At the pick point of a feeder, 8 mm tape runs under a steel roof, which is latched shut and lifts for threading. Picking needs the tape against that roof, so this part presses it up from below. Take lengths from the pick point along the feed, heights down from the roof, and depths from the feeder's back face. The roof is open for picking from 3 mm before the pick point to 4 mm after it, at depths from 4 mm on. The tape is 0.25 to 2.5 mm deep with its pockets, which lie at depth 7.5 mm. Its bed is 3 mm down. From 26 mm before the pick point to 9 mm after it, the bed is sunk to 5.5 mm. An M1.6 thread stands in that floor, 19.5 mm before the pick point at depth 7.7 mm. The sprocket turns at depths up to 4.4 mm, and a side plate stands at 10.5 mm. Press with 0.5 to 2 N; more only adds drag. The tape moves in steps, mostly forward, sometimes back. 4,000 a year.

The force may only vary from 0.5 to 2 N while the tape's depth varies by 2.25 mm. That calls for a soft, preloaded spring.

I use a cantilever leaf of hard 301 strip, 0.2 mm thick and 5 mm wide, laser-cut and formed. Its root is bent so far that the free crown would stand about 1.8 mm above the roof. Thin tape then gets about 0.8 N and the deepest about 1.7 N. At that depth I estimate 860 MPa at the root, so the leaf's life is to be tested.

There is one crown, of 7 mm radius, under the pick point. The leaf rises to it at 18° and falls away at 13°, so pockets ride over it in both directions.

The leaf lies at depths 5.2 to 10.2 mm, 0.8 mm from the sprocket and 0.3 mm from the side plate. One M1.6 screw holds its foot. The head stays 1 mm below the tape's bed.

The model, in OpenSCAD:

```openscad
// Tape support. A cantilever that presses the tape against the guide at the pick point: 0.8 N on tape 0.25 thick, and 1.7 N at 860 MPa on tape 2.5 deep.
// Drawn sprung down, with its crown level with the roof's underside. Free, the crown stands 1.8 higher: form the root to 24 degrees, not to the 18 drawn here.
// x runs along the feed from the pick point, y up from the sprocket's axis, which lies 36.2 below the roof, and z from the feeder's back face.

$fn = 96;
eps = 0.01;

CLEAR = 1.8;  // clearance hole for an M1.6 screw
CHANNEL = 3;  // clear height for the tape and its pockets
ROOF = 36.2;  // underside of the tape guide
BED = ROOF - CHANNEL;
SUPPORT_T = 0.2;
SUPPORT_W = [5.2, 10.2];
SUPPORT_BED = BED - 2.5;
SUPPORT_SCREW = -19.5;
SUPPORT_FOOT = SUPPORT_BED + SUPPORT_T / 2;
SUPPORT_R = 7;  // inside radius of the bends
SUPPORT = [
    [-22.5, SUPPORT_FOOT],
    [-16.5, SUPPORT_FOOT],
    [0.3, ROOF + 0.15],
    [4.5, ROOF - 0.8]
];  // its one crown lies under the pick point
BEND_STEPS = 16;  // facets in each bend

function polar(r, angle, about = [0, 0]) = about + r * [cos(angle), sin(angle)];

function heading(a, b) = atan2(b[1] - a[1], b[0] - a[0]);

// Points and headings [point, angle] along the bend at corner p.
function bend(p, come, go, r) =
    let (
        turn = go - come,
        side = sign(turn),
        centre = polar(r / cos(turn / 2), come + turn / 2 + 90 * side, p)
    )
    [for (i = [0 : BEND_STEPS])
        let (angle = come + turn * i / BEND_STEPS)
        [polar(r, angle - 90 * side, centre), angle]];

// The section of sheet bent along a middle line, with one inside radius.
module bent(line, thickness, radius) {
    last = len(line) - 1;
    path = [
        [line[0], heading(line[0], line[1])],
        for (k = [1 : last - 1])
            each bend(line[k], heading(line[k - 1], line[k]),
                      heading(line[k], line[k + 1]), radius + thickness / 2),
        [line[last], heading(line[last - 1], line[last])]
    ];
    polygon([
        for (s = path) polar(thickness / 2, s[1] + 90, s[0]),
        for (i = [len(path) - 1 : -1 : 0]) polar(thickness / 2, path[i][1] - 90, path[i][0])
    ]);
}

module leaf() {
    difference() {
        translate([0, 0, SUPPORT_W[0]])
            linear_extrude(SUPPORT_W[1] - SUPPORT_W[0])
                bent(SUPPORT, SUPPORT_T, SUPPORT_R);

        translate([SUPPORT_SCREW, BED, (SUPPORT_W[0] + SUPPORT_W[1]) / 2])
            rotate([90, 0, 0])
                cylinder(d = CLEAR, h = BED - SUPPORT_BED + eps);
    }
}

leaf();
```
